A switch box at the back of a rack console needs its top and front closed. About 17 W is lost inside, with no fan. Coordinates: x from the middle, y from the front of the console's rack ears, z from the underside.

- Base: top flanges at z 42.2, M3 threads at x ±185.5, y 460 and 625, and at y 653, x 0 and ±102. Sides reach x ±202, rear y 660, floor top z 3.2.
- Front lips, face y 436.2, up to z 14: M3 threads at z 10, x ±55 and ±165.
- Neighbouring sheets lie on the flanges outside x ±190.5.
- Limits: front y 435, top z 44.
- A finished harness, plugs and grommet already on, enters at x -140, z 23.5; the grommet fits a 14 mm hole.
- Earth stud, 4 mm hole, at x -118, z 27.
- Power supply behind x 10 to 110.

3,000 a year; lifted off for service.

Top and front in one bend leave no seam at the upper front edge, and the cover comes off in one piece: 2 mm forward, to clear the neighbouring sheets, then up. It is 1.2 mm steel, turret punched, folded, edge-brushed and powder coated.

The top is 380.4 wide, 0.3 short of the neighbouring sheets on each side. Below z 40.2 the front wall widens to 404 and covers the ends of the box's sides. It stops 0.2 above the floor.

The harness cannot be threaded through a closed hole with its plugs on. The 14.2 mm hole is therefore a keyhole, with a 12 mm throat down to the lower edge. The grommet slips in sideways, and the base's lip then stands behind the throat.

Sixty-nine vents of 4.5 mm, in three rows from x -94 to 86, give about 1,100 mm² of opening, part of it in front of the supply. The lowest row starts at z 15.75, just above the lip, so the lip blocks none. Eleven countersunk M3 holes keep top and front flush, and a plain hole takes the earth stud.

The part in CadQuery (millimetres):

```python
"""Box cover."""

import cadquery as cq

T, HEAVY, BEND = 1.2, 2, 1  # case sheet, rail sheet, usual inside radius of a bend
EDGE = T + BEND
CLEAR, FLAT_HEAD = 3.4, 5
HEIGHT = 43.4
DEPTH = 660
ARM_X = -115
BOX_X = 202
BOX_Y = 435
BOX_Z = HEAVY
SEAM_X = 190.5
BOX_LIP = 14
VENT_D, VENT_PITCH, VENT_X, VENTS = 4.5, 8, -4, (23, 3)
UP = cq.Workplane("XY", origin=(0, 0, HEIGHT))
FRONT = cq.Workplane("XZ", origin=(0, BOX_Y, 0))
SIDES = (1, -1)

COVER_SCREWS = [(s * (SEAM_X - 5), y) for s in SIDES for y in (460, 625)] + [(x, DEPTH - 7) for x in (-102, 0, 102)]
FRONT_SCREWS = [(x, BOX_LIP - 4) for x in (-165, -55, 55, 165)]
BOX_GROMMET = (ARM_X - 25, BOX_LIP + 9.5)
COVER_STUD = (ARM_X - 3, 27)


def keyhole(body, place, d):
    """A grommet's hole with a narrower throat to the sheet's edge: the harness goes in with its plugs and grommets on"""
    x, z = place
    return (
        body.copyWorkplane(FRONT)
        .moveTo(x, z)
        .circle(d / 2)
        .cutBlind(-T)
        .copyWorkplane(FRONT)
        .moveTo(x, z - d)
        .rect(round(0.85 * d), 2 * d)
        .cutBlind(-T)
    )


low, half = BOX_Z + T + 0.2, SEAM_X - 0.3

# top and front, bent from one sheet
cover = (
    cq.Workplane("YZ")
    .moveTo(DEPTH, HEIGHT)
    .lineTo(BOX_Y + EDGE, HEIGHT)
    .tangentArcPoint((-EDGE, -EDGE), relative=True)
    .lineTo(BOX_Y, low)
    .lineTo(BOX_Y + T, low)
    .lineTo(BOX_Y + T, HEIGHT - EDGE)
    .tangentArcPoint((BEND, BEND), relative=True)
    .lineTo(DEPTH, HEIGHT - T)
    .close()
    .extrude(half, both=True)
)
front = cq.Workplane("XY", origin=(0, BOX_Y, low)).box(
    2 * BOX_X, T, HEIGHT - EDGE - 1 - low, centered=(True, False, False)
)
cover = cover.union(front)

cover = cover.copyWorkplane(UP).pushPoints(COVER_SCREWS).cskHole(CLEAR, FLAT_HEAD, 90)
cover = cover.copyWorkplane(FRONT).pushPoints(FRONT_SCREWS).cskHole(CLEAR, FLAT_HEAD, 90)
cover = cover.copyWorkplane(FRONT).pushPoints([COVER_STUD]).hole(4)
cover = keyhole(cover, BOX_GROMMET, 14.2)
cover = (
    cover.copyWorkplane(FRONT)
    .center(VENT_X, BOX_LIP + 12)
    .rarray(VENT_PITCH, VENT_PITCH, *VENTS)
    .hole(VENT_D)  # vents, some of them before the supply
)

result = cover
```
